- Stiffens a 24 mm carriage plate between the arm across it and a guide block farther forward.
- Datum: the foot of the arm's front wall on the plate. The block's centre is 205 mm forward; its nearest screw recess, on the stiffener's line, begins 165 mm forward.
- Cables cross from 55 mm above the plate upward.
- An M8 adjusting screw with a 13 mm head, and its key, must pass across the line, 125 mm forward and 10 mm above the plate.
- Load: the block pulls with 10 kN, or about 20 kN for a moment in an end stop. A strip of plate about 150 mm wide shares it.
- 40 a year.

The pull makes 10 kN x 205 mm = 2.05 kN m at the arm. The plate strip alone would see 142 MPa, and, worse, it would spring. Cables forbid a tall rib, so this one is long and low: 50 mm high and 15 mm thick. With it the strip is nearly seven times as stiff, and stress falls to about 97 MPa. An end stop doubles that for a moment, which is still below yield.

It runs 155 mm forward and stops 10 mm before the screw recess. The front end slopes down to a 24 mm toe.

For the adjusting screw, a notch 16.5 mm wide and 18 mm high is cut in the lower edge at 125 mm. Bending there is well under half of that at the arm, so the loss is harmless.

S235 plate, laser-cut with the notch and an 8 mm corner clip, then welded in.

The model, in build123d:

```python
"""Carriage stringer. A low rib under the cables, from the arm toward the guide block; the adjusting screw and its key pass its notch.

It is drawn lying on its side: x runs forward from the arm's front wall, y up from the plate."""

from build123d import *

LUG = 20
CARRIAGE_Y = 2280
TRAVEL_PINION = (-10, -145)
CARRIAGE_RIB_TOE = 24
FRONT_RIB_L = 155
STRINGER_H = 50
STRINGER_T = 15
JACK_WAY_D = 16.5
ARM = 200
ARM_Y = 2360


def gusset(length, height, t, toe, top=None, clip=8):
    """A rib in the corner of x and y, clipped there to clear the weld, and sloped from top to toe at its far end."""
    with BuildPart() as part:
        with BuildSketch():
            Polygon((clip, 0), (length, 0), (length, toe), (top or toe, height), (0, height), (0, clip), align=None)
        extrude(amount=t)
    return part.part


with BuildPart() as stringer:
    add(gusset(FRONT_RIB_L, STRINGER_H, STRINGER_T, CARRIAGE_RIB_TOE, FRONT_RIB_L - CARRIAGE_RIB_TOE))
    with BuildSketch():
        with Locations((ARM_Y - ARM / 2 - CARRIAGE_Y - TRAVEL_PINION[1], 0)):
            SlotCenterToCenter(LUG, JACK_WAY_D, rotation=90)
    extrude(amount=STRINGER_T, mode=Mode.SUBTRACT)

result = stringer.part
```
